Where each arm of a spraying drone leaves the blue outer shell, a gap stays open round the tube. This part fills it.

- The arm is a smooth 30 mm tube. The part goes on over its inner end, before the arm is fitted.
- The shell has a 34 mm round hole on the tube's axis. Half of it belongs to a lift-off canopy and half to a skirt below it, so the canopy must come away without disturbing the part.
- Measured outward from the end face of the body that clamps the tube, the shell's wall lies between 8.5 and 11 mm on the tube's axis, and leans inward by up to 3 mm above and below it. At the two rear arms the hole also runs round a corner of the shell: on that side the wall's outer face comes in to 3.3 mm, and its inner face to 0.6 mm behind the body's end face.
- It meets sunlight, water jets, crop chemicals and -20 to 50 °C, but no load beyond vibration.
- Yearly need: 8,000.

A soft ring that grips the tube and is squeezed by the shell needs no fastener, and lets the canopy lift straight off. EPDM stands sun, water and cold, and is pressed and cured in a shut mould.

The bore is 29.3 mm, so the ring stretches by 0.7 mm and stays where it is pushed. Its main land is 34.4 mm across as moulded, and 10.5 mm long. The stretch brings it to 35.0 mm on the tube, 0.5 mm a side more than the hole, so the shell squeezes its 2.5 mm wall by a fifth, which is usual for a rubber seal. Set 1 mm clear of the body, it reaches 11.5 mm out and so covers the shell's wall, lean included, except at the rear arms' corner. There the wall's inner 1.6 mm lies past the ring's inner end, but at least 2.3 mm of the wall still bears on the ring and closes the gap.

The last 3.5 mm step down to 32.8 mm and carry 24 low ribs. The bore is chamfered by 0.6 mm at this outer end, which goes over the tube first.

The model, in build123d:

```python
"""Root collar. z = 0 is its inner end, 1 mm out from the body's end face, and z points outward along the arm."""

from build123d import *

LEAD_IN = 0.6  # the chamfer at the bore's outer end
TUBE_D = 30
COLLAR_D = 34
COLLAR_LENGTH = 14


def block(x0, x1, y0, y1, z0, z1):
    return Solid.make_box(abs(x1 - x0), abs(y1 - y0), abs(z1 - z0), Plane((min(x0, x1), min(y0, y1), min(z0, z1))))


def turned(points):
    """A profile of (radius, z) revolved about Z."""
    return Solid.revolve(Face(Wire.make_polygon([(r, 0, z) for r, z in points])), 360, Axis.Z)


r, bore = COLLAR_D / 2, TUBE_D / 2 - 0.35
with BuildPart() as collar:
    add(turned([(bore, 0), (r + 0.2, 0), (r + 0.2, COLLAR_LENGTH - 3.5), (r - 0.6, COLLAR_LENGTH - 3.5), (r - 0.6, COLLAR_LENGTH),
                (bore + LEAD_IN, COLLAR_LENGTH), (bore, COLLAR_LENGTH - LEAD_IN)]))
    with PolarLocations(r - 0.6, 24):
        add(block(-0.4, 0.6, -1, 1, COLLAR_LENGTH - 3.5, COLLAR_LENGTH - 0.5))

result = collar.part
```
